Both ends of a vertical slide's housing need closing, and the lower end must also stop a falling slide through a buffer, with about 1 kN. Measure from the ball screw's axis at the housing's end. The housing reaches 51 mm to each side, 33 mm forward and 37 mm back, with M3 threads at 47.6 mm to each side, 28 mm forward, and at 16 mm to each side, 33.6 mm back. A front cover, 80 mm wide and 3 mm thick, lies flush with the housing and is screwed 16 mm to each side, 3 mm beyond the end. The buffer is 10 mm long with an M4 stud, 30 mm to one side. At its lowest the slide is 13 mm away; its ball nut's flange is 6 mm away, with four screw heads 7.6 mm wide and 2.2 mm high at ±11.3 mm both ways. Make 600 a year, two for each machine.

One piece for both ends saves a second part, so it has the buffer's thread and the reliefs even where they stay unused.

The buffer decides the inner face. The slide meets it after 3 mm, but the nut's screw heads have only 3.8 mm before they touch a flat cap, which would leave 0.8 mm of stroke. Four reliefs, 9 mm wide and 2.5 mm deep, take the heads. The flange is then the limit, and the buffer gets its 3 mm.

The cap is milled from 6061, 6 mm thick. This takes M3 countersunk heads flush, and the M3 threads for the cover in its front edge with 1.5 mm of metal on either side. It stands 1 mm over the housing at sides and back, which hides the profile's tolerance. The front is set back 3 mm where the cover lies.

The model, in FreeCAD:

```python
"""Z cap, drawn as the upper one: the ball screw's axis is at x = 0, y = 459, the front is towards -y, and the inner face, on the housing's end, is at z = 0. The lower cap is the same piece turned over."""

import math
import FreeCAD as App
import Part
from FreeCAD import Vector

UP = Vector(0, 0, 1)
DOWN = Vector(0, 0, -1)
BACK = Vector(0, 1, 0)
SIDES = (-1, 1)
PITCH = {3: 0.5}
CLEAR = {3: 3.4}
GAUGE_11 = 3.04
Z_HALF = 51
Z_FRONT = 426
Z_BACK = 496
Z_CAP_T = 6
Z_COVER_HALF = 40
SCREW_Y = 459
Z_CAP_SCREWS, Z_COVER_SCREW_X = [(s * x, y) for s in SIDES for x, y in ((47.6, 431), (16, 492.6))], 16
NUT_HOLES = [(a * 11.3, b * 11.3) for a in SIDES for b in SIDES]
NUT_RELIEF_D, NUT_RELIEF_DEEP = 9, 2.5  # the ball nut's screw heads dip into the lower cap, so that its buffer has 3 of stroke
LOWER_BUFFER_X = 30


def mirrored(points, side):
    return [(side * x, *rest) for x, *rest in points]


def outline(points):
    """A face through (a, b) or, with a rounded corner, (a, b, radius)."""
    corners = [Vector(p[0], p[1], 0) for p in points]
    ends, arcs = [], []
    for i, (a, b, *radius) in enumerate(points):
        corner = corners[i]
        if not radius:
            ends.append((corner, corner))
            arcs.append(None)
            continue
        r = radius[0]
        before = (corners[i - 1] - corner).normalize()
        after = (corners[(i + 1) % len(corners)] - corner).normalize()
        half = before.getAngle(after) / 2
        start = corner + before * (r / math.tan(half))
        end = corner + after * (r / math.tan(half))
        middle = corner + (before + after).normalize() * (r / math.sin(half) - r)
        ends.append((start, end))
        arcs.append(Part.Arc(start, middle, end).toShape())
    edges = []
    for i, arc in enumerate(arcs):
        edges.append(Part.LineSegment(ends[i - 1][1], ends[i][0]).toShape())
        if arc:
            edges.append(arc)
    return Part.Face(Part.Wire(edges))


def drilled(part, points, way, d, deep):
    for p in points:
        part = part.cut(Part.makeCylinder(d / 2, deep, Vector(*p), way))
    return part


def tapped(part, points, way, d, deep):
    """A blind thread, with the core hole three pitches deeper."""
    part = drilled(part, points, way, d, deep)
    return drilled(part, points, way, round(d - PITCH[d], 1), deep + 3 * PITCH[d])


def coned(part, points, way, d, hole, angle=90):
    deep = (d - hole) / 2 / math.tan(math.radians(angle / 2))
    for p in points:
        part = part.cut(Part.makeCone(d / 2, hole / 2, deep, Vector(*p), way))
    return part


def countersunk(part, points, way, m, deep):
    """For ISO 10642."""
    part = drilled(part, points, way, CLEAR[m], deep)
    return coned(part, points, way, 2.24 * m, CLEAR[m])


def on_z(z, spots):
    return [(x, y, z) for x, y in spots]


def around(centre, spots):
    return [(centre[0] + a, centre[1] + b) for a, b in spots]


seat = Z_FRONT + GAUGE_11
side = [(Z_HALF + 1, Z_BACK + 1, 2), (Z_HALF + 1, Z_FRONT, 2), (Z_COVER_HALF + 5.5, Z_FRONT), (Z_COVER_HALF + 2.5, seat, 5.8)]
part = outline(side + mirrored(side, -1)[::-1]).extrude(UP * Z_CAP_T)
part = countersunk(part, on_z(Z_CAP_T, Z_CAP_SCREWS), DOWN, 3, Z_CAP_T)
part = tapped(part, [(s * Z_COVER_SCREW_X, seat, Z_CAP_T / 2) for s in SIDES], BACK, 3, 7)
part = drilled(part, [(LOWER_BUFFER_X, SCREW_Y, 0)], UP, 4, Z_CAP_T)
part = drilled(part, on_z(0, around((0, SCREW_Y), NUT_HOLES)), UP, NUT_RELIEF_D, NUT_RELIEF_DEEP)

result = part
Part.show(result)
```
